- Backbone of a home squat bench: it joins the front and rear feet and carries two posts.
- Datum: rear face of the front saddle, to which it is welded. The rear saddle's face is 800.7 mm behind.
- Saddle cheeks reach 27.6 mm below deck level. The floor is 32.6 mm below deck level.
- Welded on top at deck level, on the centreline: a 38.1 mm square post at 102.4, a 47.6 mm square post at 289.4, and the foot of a 28.6 mm wide brace at 405.2.
- A footplate lies on it, held by two M8 screws from above at 152.4 and 224.4. The underside can't be reached.
- Worst bending in the vertical plane: 460 Nm at the brace's foot, 355 Nm at the rear screw. No yielding at 1.5 times that.
- Indoors, with sweat. 10,000 a year.

Everything that meets the spine is flat and square, so it is a straight rectangular tube, sawn square and welded at both ends. It is 47.6 mm wide, to stand flush under the wider post, and 28.6 mm high, which fills the height of the saddles' cheeks and leaves 4 mm to the floor.

With a 2 mm wall the section modulus is about 2,600 mm³, so 460 Nm gives about 175 MPa at the brace's foot. At 1.5 times that is 263 MPa: over the yield of S235, but well inside S355, which it is made of.

The footplate's screws need threads that a 2 mm wall can't give, and no nut can be held from below. Two 11 mm holes in the top wall therefore take M8 blind rivet nuts. The rear hole weakens the top, but 355 Nm there still gives only about 165 MPa. The holes are drilled in a jig and plugged while the welded frame is powder coated.

The part in CadQuery (millimetres):

```python
"""Spine."""

import cadquery as cq

INCH = 25.4
HEAVY_WALL, TUBE_R = 2, 3  # tube wall and corner radius
BASE_W, BASE_H = 1.875 * INCH, 1.125 * INCH
SHEET = 3.42
FRONT_Y = 23
REAR_Y = 879
SADDLE_W = BASE_W + 0.8 + 2 * SHEET
SPINE_Y, SPINE_L = FRONT_Y + SADDLE_W / 2, REAR_Y - FRONT_Y - SADDLE_W
PLATE_Y = 215
PLATE_SCREW_YS = (-12, 60)
RIVET_NUT_HOLE = 11


def rounded_bar(w, h, length, r):
    return cq.Workplane("ZX").rect(w, h).extrude(length).edges("|Y").fillet(r)


spine = rounded_bar(BASE_H, BASE_W, SPINE_L, TUBE_R).cut(
    rounded_bar(BASE_H - 2 * HEAVY_WALL, BASE_W - 2 * HEAVY_WALL, SPINE_L, TUBE_R - HEAVY_WALL)
)
spine = (
    spine.copyWorkplane(cq.Workplane("XY", origin=(0, 0, BASE_H / 2)))
    .pushPoints([(0, PLATE_Y + y - SPINE_Y) for y in PLATE_SCREW_YS])
    .hole(RIVET_NUT_HOLE, 2 * HEAVY_WALL)
)

result = spine
```
